- Lower front cover of an indoor delivery robot, with the openings for its nose sensors.
- Datum: x from the midline, y rearward from the body's middle, z from the floor.
- Meets a rear skirt at y 88: 560 mm wide at z 22, sides leaning in 1.5 degrees. Strips inside the rear skirt back the joint.
- An upper shell starts at z 130.
- Sits on four M4 posts, tops at z 90, at x ±218, y -296 and -192.
- Lidar at (0, -326): body 60 x 60 up to z 88, scanning head up to z 126, view 270 degrees forward.
- Two depth cameras look out through (±141, -359, 58), 35 degrees upward and 8 outward; lenses at 10 and 30 mm each side of centre.
- Tyres: x 211 to 259, rising to z 140.
- Slides off forward for service, once the lidar and the cameras have been lowered out of the robot on their plate. Knocks from trolleys.
- 500 a year.

A cover this wide at 500 a year suits vacuum forming: one tool, ABS that takes knocks, and openings routed afterwards. Front and rear skirts are formed as one shell and parted, so their outlines match at the joint. That shell has about 1.5 times the area of the floor it covers, so it takes 5 mm sheet, which thins to about 3.3 mm on average and less at the corners. The wall is drawn 3 mm thick; 3 mm sheet would thin to 2.

Forming needs draft. The sides lean 1.5 degrees, the nose 20 above its knee, and the corners have a 58 mm radius.

The top steps down to z 93 around the lidar, so that its scanning head looks out over it. Behind it a wedge with 45-degree walls fills only the quarter that the lidar can't see. A 76 x 66 mm opening clears its body.

Each camera looks square through a flat facet in a recess, with four 15 mm lens holes. The top is cut away to 265 mm from the midline, which leaves the tyres 6 mm. Screw holes are 6.5 mm for M4, because ABS grows about 1 mm between posts over 30 degrees.

The model, in build123d:

```python
"""Front skirt."""

from functools import cache
from math import cos, radians, sin, sqrt, tan
from build123d import *

SIDES = (1, -1)
UP = (0, 0, 1)
FRONT = (0, -1, 0)
LEFT = (1, 0, 0)


def both(x, *ys):
    """Points on the left side, then their twins on the right."""
    return [(side * x, y) for side in SIDES for y in ys]


LENGTH, WIDTH, CORNER_R = 792, 560, 58
SHELL_T = 3
SHELL_DRAFT = 1.5
SHELL_HOLE = 6.5
SKIRT_Z = 22
SLOT_Z = 93
SEAM_Z = 128
DECK_Z = 328
NOSE_BOW, NOSE_LEAN, KNEE_Z, KNEE_R, SHOULDER_R = 14, 20, 38, 70, 8
LIP_Z, PROW_Y, PROW_HALF, SCOOP_HALF, SCOOP_LEAN, SCOOP_YAW = 38, -384, 62, 202, 35, 8
PROW_R, CHEEK_R, COVE_R, SCOOP_EDGE_R = 60, 12, 9, 6
WEDGE_HALF, WEDGE_R, WEDGE_EDGE_R, WEDGE_DRAFT = 48, 40, 11, 6
WHEEL_BAY, FRAME_BAY, WEDGE_LEDGE = (265, 120), (166, 383), 21  # the opening in the skirt's top
SPLIT_Y = 88
SPLIT_GAP = 1
LIDAR_OPENING = (76, 66, 6)
NOSE_WINDOW_X = 141
NOSE_WINDOW_Z = 58
LENSES, LENS_HOLE = [(x, 0) for x in (-30, -10, 10, 30)], 15
BASE_HALF = 258
CASTOR_ROWS = (-244, 330)
POST_X = 218
POST_Y = 52
LIDAR_Y = -326
NOSE_WINDOW_Y = PROW_Y + (NOSE_WINDOW_X - PROW_HALF) * tan(radians(SCOOP_YAW)) + (NOSE_WINDOW_Z - LIP_Z) * tan(radians(SCOOP_LEAN)) / cos(radians(SCOOP_YAW))
NOSE_STANDS = [Location((side * NOSE_WINDOW_X, NOSE_WINDOW_Y, 0), (0, 0, side * SCOOP_YAW)) for side in SIDES]
NOSE_FACET = Plane((0, 0, NOSE_WINDOW_Z), LEFT, (0, -cos(radians(SCOOP_LEAN)), sin(radians(SCOOP_LEAN))))
NOSE_FACETS = [Plane(stand * NOSE_FACET.location) for stand in NOSE_STANDS]
NOSE_SCREWS = both(POST_X, CASTOR_ROWS[0] - POST_Y, CASTOR_ROWS[0] + POST_Y)


def level(z):
    return Plane.XY.offset(z)


def outline(points, radius=0):
    """A closed polygon, its corners rounded."""
    with BuildSketch() as sketch:
        turn = sum(a[0] * b[1] - b[0] * a[1] for a, b in zip(points, [*points[1:], points[0]]))
        Polygon(*(points if turn > 0 else points[::-1]), align=None)
        if radius:
            fillet(sketch.vertices(), radius)
    return sketch.sketch


def symmetric(points):
    """Points on the left side, continued by their mirror images."""
    return [*points, *((-x, y) for x, y in points[::-1])]


def holes(plane, points, diameter, reach=5):
    """Round holes that reach to both sides of a plane."""
    with Locations(plane), Locations(*points):
        Cylinder(diameter / 2, 2 * reach, mode=Mode.SUBTRACT)


def windows(plane, points, size, reach=5):
    """Openings of (width, height, corner radius) that reach to both sides of a plane."""
    with BuildSketch(plane) as sketch, Locations(*points):
        RectangleRounded(*size)
    extrude(sketch.sketch, reach, both=True, mode=Mode.SUBTRACT)


def upright_faces(builder):
    return [face for face in builder.faces() if abs(face.normal_at().Z) < 0.01]


def creases(solid, above):
    """The sharp edges of a solid that lie over a height."""
    sides = {}
    for face in solid.faces():
        for edge in face.edges():
            sides.setdefault(edge, []).append(face)
    return [edge for edge, faces in sides.items() if len(faces) == 2 and (edge @ 0.5).Z > above + 1
            and faces[0].normal_at(edge @ 0.5).get_angle(faces[1].normal_at(edge @ 0.5)) > 3]


def scoop_body(inset):
    """The recess in the nose: a prow, two camera facets and two splayed cheeks."""
    back = inset / cos(radians(SCOOP_LEAN)) - inset * tan(radians(SCOOP_LEAN))
    corner = (SCOOP_HALF, PROW_Y + (SCOOP_HALF - PROW_HALF) * tan(radians(SCOOP_YAW)))
    with BuildPart() as scoop:
        with BuildSketch(level(LIP_Z - inset)):
            add(outline(symmetric([(corner[0] + 50, corner[1] - 50), corner, (PROW_HALF, PROW_Y)])))
            if inset:
                offset(amount=back, kind=Kind.INTERSECTION)
        extrude(amount=SEAM_Z - LIP_Z)
        draft(upright_faces(scoop), level(LIP_Z - inset), -SCOOP_LEAN)
        for convex in (True, False):
            rising = [e for e in scoop.edges() if e.bounding_box().size.Z > 50 and e.center().Y > PROW_Y]
            fillet([e for e in rising if (abs(e.center().X) < NOSE_WINDOW_X) == convex], PROW_R - inset if convex else CHEEK_R + inset)
        fillet([e for e in scoop.edges().group_by(Axis.Z, tol_digits=2)[0] if e.center().Y > corner[1] - 45], COVE_R + inset)
    return scoop.part


def step_body(inset):
    """The skirt's two levels: the floor of the lidar slot, and the wedge that fills the lidar's blind quarter."""
    shift = inset * (1 - sin(radians(WEDGE_DRAFT))) / cos(radians(WEDGE_DRAFT))
    apex = LIDAR_Y + shift * sqrt(2)
    flat = LIDAR_Y + WEDGE_HALF + shift - apex
    with BuildPart() as step:
        with BuildSketch(level(SLOT_Z - inset)) as wedge:
            add(outline(symmetric([(flat, apex + flat), (LENGTH, apex + LENGTH)])))
            fillet(wedge.vertices().group_by(Axis.Y)[0], WEDGE_R - shift)
        extrude(amount=SEAM_Z - SLOT_Z)
        draft(upright_faces(step), level(SLOT_Z - inset), WEDGE_DRAFT)
        Box(LENGTH, 2 * LENGTH, SLOT_Z - inset, align=(Align.CENTER, Align.CENTER, Align.MIN))
        Box(WIDTH + 60, LENGTH + 60, 4 * SEAM_Z, mode=Mode.INTERSECT)
        for z, radius in ((SLOT_Z, WEDGE_EDGE_R + inset), (SEAM_Z, WEDGE_EDGE_R - inset)):
            fillet([e for e in step.edges() if abs(e.center().Z - z + inset) < 0.01 and abs(e.center().X) < BASE_HALF and LIDAR_Y < e.center().Y < 0], radius)
    return step.part


@cache
def skirt_body(inset, trim=0):
    """The skirt's outside, or with an inset the room within it."""
    low = SKIRT_Z - inset - trim
    knee = KNEE_Z - inset * tan(radians(NOSE_LEAN + SHELL_DRAFT) / 2)
    bow_axis = Axis((0, (WIDTH ** 2 / 4 + NOSE_BOW ** 2) / (2 * NOSE_BOW) - LENGTH / 2, 0), UP)
    high = SEAM_Z + 20

    def inward(z):
        return inset + (z - SKIRT_Z) * tan(radians(SHELL_DRAFT))

    with BuildPart() as body:
        extrude(Plane.XZ * outline(symmetric([(WIDTH / 2 - inward(z), z) for z in (low, high)])), LENGTH, both=True)
        extrude(Plane.YZ * outline([(LENGTH / 2 - inward(0), 0), (LENGTH / 2 - inward(DECK_Z), DECK_Z), (2 * LENGTH, DECK_Z), (2 * LENGTH, 0)]), WIDTH, both=True, mode=Mode.SUBTRACT)
        with BuildSketch(Plane.YZ, mode=Mode.PRIVATE) as nose:
            knee_y = inward(knee) - LENGTH / 2
            Polygon((inward(0) - LENGTH / 2, 0), (LENGTH, 0), (LENGTH, DECK_Z), (knee_y + (DECK_Z - knee) * tan(radians(NOSE_LEAN)), DECK_Z), (knee_y, knee), align=None)
            fillet(nose.vertices().sort_by(Axis.X)[1], KNEE_R - inset)
        revolve(nose.sketch.rotate(bow_axis, -10), bow_axis, 20, mode=Mode.INTERSECT)
        fillet([e for e in body.edges() if e.bounding_box().size.Z > 1], CORNER_R - inset)
        add(step_body(inset), mode=Mode.INTERSECT)
        fillet(creases(body.part, low), SHOULDER_R - inset)
        add(scoop_body(inset), mode=Mode.SUBTRACT)
        fillet(creases(body.part, low), SCOOP_EDGE_R - inset)
    return body.part


def skirt_opening():
    """The frame and the wheels stand through it."""
    apex = LIDAR_Y + WEDGE_LEDGE
    return outline(symmetric([(WEDGE_HALF - 4, apex + WEDGE_HALF - 4), (WHEEL_BAY[0], apex + WHEEL_BAY[0]), WHEEL_BAY, (FRAME_BAY[0], WHEEL_BAY[1]), FRAME_BAY]), 8)


def skirt_half(way):
    """The skirt is formed in one and parted; each half slides off its own end of the robot."""
    add(skirt_body(0))
    add(skirt_body(SHELL_T), mode=Mode.SUBTRACT)
    extrude(level(SEAM_Z) * skirt_opening(), 5, both=True, mode=Mode.SUBTRACT)
    split(bisect_by=Plane((0, SPLIT_Y, 0), z_dir=way).offset(SPLIT_GAP / 2))


with BuildPart() as part:
    skirt_half(FRONT)
    windows(level(SLOT_Z), [(0, LIDAR_Y)], LIDAR_OPENING, reach=30)
    holes(level(SLOT_Z), NOSE_SCREWS, SHELL_HOLE)
    for facet in NOSE_FACETS:
        holes(facet, LENSES, LENS_HOLE)

result = part.part
```
